At the truck end of a loading ramp, a short hinged frame hands the load to the tailgate through two bent bars; this rail carries one of them. Distances are from the hinge pivot, which is 70 mm below the rail's top edge. The aluminium bar, 25 mm wide, lies along the top from 397 to 447 mm with its underside 13 mm down, and its tip, 132 mm beyond the start of that seat, may carry 1,370 N. A 3 mm end plate has its outer face at 447 mm. At the hinge, two plates 30 mm apart clasp the rail out to 92 mm, a lug eye of 19.5 mm radius turns between them, and a 3 mm stop plate faces 23 mm inboard. Five 25 mm square rungs stand from 111 to 427 mm, undersides 47 mm down. Rubber feet with 4.8 mm tapping screws sit outside at 190 and 368 mm, 30 mm down. Yearly need: 4,000, for outdoor use on either edge.

The seat for the bar decides the far end. I cut the top of the rail away to 13 mm depth from 397 mm on. There the rail, a hollow D of 30 x 50 mm in extruded 6061-T6, is still 29.7 mm wide, so the 25 mm bar has over 2 mm of land on each side for a weld, and it covers the hollow. What remains is a channel of about 1,950 mm³ at its drains. The tip load gives 1,370 x 0.132 = 181 Nm, or 93 MPa, under the 115 MPa allowed beside welds.

The hinge end is mitred at 45° to clear the lug's eye. The lip that locates the rungs starts at 98 mm, 6 mm past the hinge plate, to leave room for the bead. A 2 mm rib inside the 3 mm outer wall gives the foot screws 5 mm of thread. Two 5 mm drains in the back at 405 mm, one near each side wall, empty the rail on either edge.

CAD program (FreeCAD, mm):

```python
"""Upper tailgate rail, named as the ramp stands on edge.

x runs from the hinge pivot toward the bar's seat, y downward from the top edge (the round nose),
so that the pivot is at y = 70, and z outward from the middle of the rail's width.
"""

from math import radians, tan

import FreeCAD as App
import Part
from FreeCAD import Vector

RAIL_T, RAIL_D, RAIL_R = 30, 50, 0.8
SIDE_WALL, NOSE_WALL, BACK_WALL = 3, 6, 4.5  # thickest where the ramp's bending loads it
SCREW_RIB_W, SCREW_RIB_H = 10, 2  # inside the outer wall, for the thread of the bumper screws
LIP_T, LIP_H = 3, 5
NOSE_R = RAIL_T / 2
DRAIN_D, DRAIN_Z, DRILL_DEPTH = 5, 8, 8  # drains come in pairs, one beside each side wall, so that a rail runs dry on either edge
STOP = 23
CAP_T = 3
GATE_SLANT = 45
LIP_START = 98
GATE_START = CAP_T - STOP
GATE_RUN = (RAIL_D - NOSE_R) * tan(radians(GATE_SLANT))
TAIL_END = 444
TAIL_BUMPER_X = [190, 368]
TAIL_DRAIN_X = [405]
FINGER_DEPTH = 13
FINGER_LAP = 50
FINGER_SEAT = TAIL_END + CAP_T - FINGER_LAP
TAIL_TIP = [(FINGER_SEAT, 0), (FINGER_SEAT, FINGER_DEPTH), (TAIL_END, FINGER_DEPTH), (TAIL_END, RAIL_D)]
BUMPER_Y = 30
PILOT_D = 3.8


def d_outline(start, side_wall=0, nose_wall=0, back_wall=0):
    """The outline of a rail without its lip or, inside the walls, of its hollow; y is the depth from the nose."""
    r, back = NOSE_R - side_wall, RAIL_D - back_wall
    top = Vector(start, nose_wall + r, r)
    bottom = Vector(start, nose_wall + r, -r)
    sides = Part.makePolygon([top, Vector(start, back, r), Vector(start, back, -r), bottom])
    nose = Part.Arc(bottom, Vector(start, nose_wall, 0), top).toShape()
    return Part.Face(Part.Wire([sides, nose]))


def rail_profile(side, start, end):
    """side: 1 if the lip points to +z, -1 if it points to -z."""
    length = end - start
    along = Vector(length, 0, 0)
    lip_z = side * (RAIL_T + LIP_H) / 2
    lip = Part.makeBox(length, LIP_T, LIP_H, Vector(start, RAIL_D - LIP_T, lip_z - LIP_H / 2))
    hollow = d_outline(start, SIDE_WALL, NOSE_WALL, BACK_WALL).extrude(along)
    rib_z = side * (SIDE_WALL + SCREW_RIB_H / 2 - NOSE_R)
    rib = Part.makeBox(
        length,
        SCREW_RIB_W,
        SCREW_RIB_H,
        Vector(start, BUMPER_Y - SCREW_RIB_W / 2, rib_z - SCREW_RIB_H / 2),
    )
    profile = d_outline(start).extrude(along).fuse(lip).cut(hollow).fuse(rib).removeSplitter()
    edges = [
        e
        for e in profile.Edges
        if e.BoundBox.XLength > 1
        and e.CenterOfMass.y > NOSE_R + NOSE_WALL
        and abs(side * e.CenterOfMass.z - NOSE_R) > 1
    ]
    return profile.makeFillet(RAIL_R, edges)


def rail(side, plan, drain_xs, bumper_xs, lip_start):
    """A length of the rail section, cut to the plan outline and drilled."""
    start, end = min(x for x, y in plan), max(x for x, y in plan)
    outline = Part.makePolygon([Vector(x, y, -RAIL_T) for x, y in plan + plan[:1]])
    blank = Part.Face(outline).extrude(Vector(0, 0, 2 * RAIL_T))
    # the lip makes way for the inner hinge plate
    lip_gap = Part.makeBox(
        lip_start - start,
        3 * LIP_T,
        2 * LIP_H,
        Vector(start, RAIL_D - 1.5 * LIP_T, side * (NOSE_R + LIP_H) - LIP_H),
    )
    drains = [
        Part.makeCylinder(DRAIN_D / 2, DRILL_DEPTH, Vector(x, RAIL_D, z), Vector(0, -1, 0))
        for x in drain_xs
        for z in (-DRAIN_Z, DRAIN_Z)
    ]
    pilots = [
        Part.makeCylinder(PILOT_D / 2, DRILL_DEPTH, Vector(x, BUMPER_Y, -side * NOSE_R), Vector(0, 0, side))
        for x in bumper_xs
    ]
    return rail_profile(side, start, end).common(blank).cut([lip_gap] + drains + pilots).removeSplitter()


side = -1

plan = [(GATE_START + GATE_RUN, RAIL_D), (GATE_START, NOSE_R), (GATE_START, 0), *TAIL_TIP]

result = rail(side, plan, TAIL_DRAIN_X, TAIL_BUMPER_X, LIP_START)
Part.show(result)
```
